A steering rack slides in two plain guides, one at each end of its housing. Please design the guide; at two per vehicle we need 200 a year.

Measured from the middle of the housing, the aluminium sleeve ends at 96 mm. It has a 26 mm bore, 16 mm deep, and a flat end face 34 mm across. The steel rack is 21.96 mm in diameter and slides at up to 90 mm/s, greased and under a rubber boot. At the end of its travel the ball joint's 27 mm round shoulder has to stop at 98 mm, against your part, with up to 2.9 kN. At full lock the tie rod also presses the rack sideways on the guide with about 950 N. Its toothed part then stands in the guide, where the tooth tips make up a quarter of the length.

Two jobs meet here, guiding the rack and stopping it, so the bush has a flange. Phosphor bronze runs well on greased steel and stands the knocks of the end stop; at this number it is turned from bar.

- The flange is 2 mm thick, which puts the stop at 98 mm. At 32 mm diameter it lies fully on the sleeve's end face, so the 2.9 kN goes into the sleeve and not into the press fit. The shoulder bears on about 170 mm², or 17 MPa.
- The body is 26.05 mm in diameter, 0.05 mm over the bore, and reaches 14 mm in, 2 mm short of the bottom.
- The running bore is 22.05 mm. Even if pressing in closes it by the full 0.05 mm, the rack keeps 0.04 mm of play.
- Total length is 16 mm: 950 / (22 x 16) = 2.7 MPa, or about 11 MPa where only the tooth tips bear, which bronze takes.

Small bevels lead in the rack and the bush itself.

The model, in FreeCAD:

```python
"""Rack bush. z = 0 is the sleeve's end face, 96 mm from the middle of the housing, and +z points outward."""

from math import hypot

import FreeCAD as App
import Part
from FreeCAD import Vector

RACK_D = 22
RACK_BUSH_D = 26
RACK_BUSH_LENGTH = 16
RACK_STOP_T = 2


def chamfered(profile):
    """The corners of a closed profile; a third number at a corner is its chamfer."""
    points = []
    for before, here, after in zip(profile[-1:] + profile[:-1], profile, profile[1:] + profile[:1]):
        if len(here) == 2:
            points.append(here)
            continue
        for other in (before, after):
            share = here[2] / hypot(other[0] - here[0], other[1] - here[1])
            points.append((here[0] + (other[0] - here[0]) * share, here[1] + (other[1] - here[1]) * share))
    return points


def half_section(profile):
    """The face that a round piece is revolved from: (radius, z) corners."""
    points = [Vector(r, 0, z) for r, z in chamfered(profile)]
    return Part.Face(Part.makePolygon(points + points[:1]))


def flanged_bush(bore, seat, length, flange, flange_t):
    """Its flange stands on z = 0; the seat is 0.05 tight."""
    return [(bore / 2, flange_t, 0.3), (flange / 2, flange_t), (flange / 2, 0), (seat / 2 + 0.025, 0), (seat / 2 + 0.025, flange_t - length, 0.4), (bore / 2, flange_t - length, 0.3)]


RACK_BUSH = flanged_bush(RACK_D + 0.05, RACK_BUSH_D, RACK_BUSH_LENGTH, 32, RACK_STOP_T)

result = half_section(RACK_BUSH).revolve(Vector(0, 0, 0), Vector(0, 0, 1), 360)
Part.show(result)
```
